Our monochromator has an entrance and an exit opening, and the same piece must define the light's width at both. That makes 1,600 a year.

Each goes on a flat machined wall, over a 5 mm hole. From that hole's centre, with y parallel to the grating's axis, two 3 mm dowels stand at (-13, 6) and (13, -6) mm, and M3 screws pass at (-13, -6) and (13, 6). An optical block with a face of at least 34 x 20 mm is screwed down over it.

The spectrum spreads along x at 12.5 nm per millimetre. The instrument may pass a band of 5 nm, of which the optics can use up 1.5 nm. The light converges from a 25 mm grating 100 mm away. Behind the exit, a 0.6 mm round fibre bundle takes the image at full size. Edges must be clean and opaque.

The band sets the opening: 0.2 mm x 12.5 = 2.5 nm, or about 4 nm with the optics' share, inside the 5 nm allowed.

It is 3 mm high. The fibre needs only 0.6 mm of that, so small errors in height cost no light, and the opening still lies inside the 5 mm hole.

I cut it by laser from 0.1 mm stainless foil. Over that thickness the converging light spreads by only 0.1 x 12.5 / 100 = 0.013 mm a side, so the edges shade little of it.

Foil this thin cannot hold itself flat. The outline is therefore the full 34 x 20 mm that the block clamps. Holes of 3.04 mm locate it on the dowels, and 3.4 mm holes let the screws pass without pulling on it.

The model, in build123d:

```python
"""Slit. Lies on the dowels of its port, clamped by the block."""

from build123d import *

CUT = Mode.SUBTRACT
CLEAR = {3: 3.4, 4: 4.5}
DOWEL_D = 3
SLIT, SLIT_T = (3, 0.2), 0.1  # band of 2.5 to 4 nm
SPLITTER_W = 34
OPTIC_H = 20
OPTIC_SCREWS = [(-13, -6), (13, 6)]
OPTIC_DOWELS = [(-13, 6), (13, -6)]


def holes(*groups):
    with BuildSketch() as sketch:
        for d, points in groups:
            with Locations(*[p[:2] for p in points]):
                Circle(d / 2)
    return sketch.sketch


with BuildPart() as slit:
    with BuildSketch():
        RectangleRounded(SPLITTER_W, OPTIC_H, 1)
        SlotOverall(*SLIT, rotation=90, mode=CUT)
        add(holes((DOWEL_D + 0.04, OPTIC_DOWELS), (CLEAR[3], OPTIC_SCREWS)), mode=CUT)
    extrude(amount=SLIT_T)

result = slit.part
```
